The last plate of our heat exchanger is a shallow tray, open to the rear. Please design the cover that closes it and carries three fittings; we build 20,000 units a year.

Inside, the tray measures 78.1 × 150.1 mm at its floor, with 10 mm corners and a 0.6 mm bend where the wall rises. The wall stands 3.9 mm above the floor. From the tray's centre, the spigots are 17.8 mm across at (−22, 60), and 13.8 mm at (22, 60) and (22, −60). The small spigots must reach a sheet 2 mm in front of the cover, which limits the cover to 4.2 mm.

A 30 mm hexagon nut turns round the large fitting, 1.5 mm above the cover, and its corners pass over the tray's wall. It must not catch.

At (−22, −60) a closed gallery, 19 mm across, presses on the cover through the tray's floor at 12 bar. Each fitting may see 15 Nm. The fittings carry water or glycol, up to 120 °C.

The nut sets the least thickness: under 3.9 − 1.5 = 2.4 mm, the wall would stand in its path. I go on to 4 mm, which comes 0.1 mm above the rim, so that no thin edge stands proud. It also stays inside the 4.2 mm that the small spigots allow.

That thickness makes a stiff back for the closed gallery, which pushes with 1.2 × 284 = 340 N.

The outline is 77 × 149 mm with 9.5 mm corners. This leaves 0.54 mm to the wall at the floor. The bend takes up 0.52 mm of that, so the cover lies flat instead of riding up on it. A flat seat matters, because the cover is brazed to the floor.

Holes of 18, 14 and 14 mm centre the spigots with 0.1 mm a side.

The material is 304, for the water and for brazing to the tray. In sheet this thick the holes are pierced first and the outline blanked after; then the cover is deburred.

The model, in CadQuery:

```python
"""Rear cover."""

import cadquery as cq

LENGTH, WIDTH, CORNER = 150, 78, 10  # the tray's outside, at the root of its wall
HOLE_X, HOLE_Y = 22, 60
REAR_COVER, REAR_INSET = 4, 0.5  # the cover fills the tray to its rim
LARGE_SEAT, SMALL_SEAT = 18, 14  # holes for the spigots
LARGE_AT, SMALL_AT = (-HOLE_X, HOLE_Y), (HOLE_X, HOLE_Y)
REAR_DRAIN_AT = (HOLE_X, -HOLE_Y)

result = (
    cq.Workplane("XY")
    .rect(WIDTH - 2 * REAR_INSET, LENGTH - 2 * REAR_INSET)
    .extrude(REAR_COVER)
    .edges("|Z")
    .fillet(CORNER - REAR_INSET)
    .faces(">Z")
    .workplane(origin=(0, 0, REAR_COVER))
    .pushPoints([LARGE_AT])
    .hole(LARGE_SEAT)
    .faces(">Z")
    .workplane(origin=(0, 0, REAR_COVER))
    .pushPoints([SMALL_AT, REAR_DRAIN_AT])
    .hole(SMALL_SEAT)
)
```
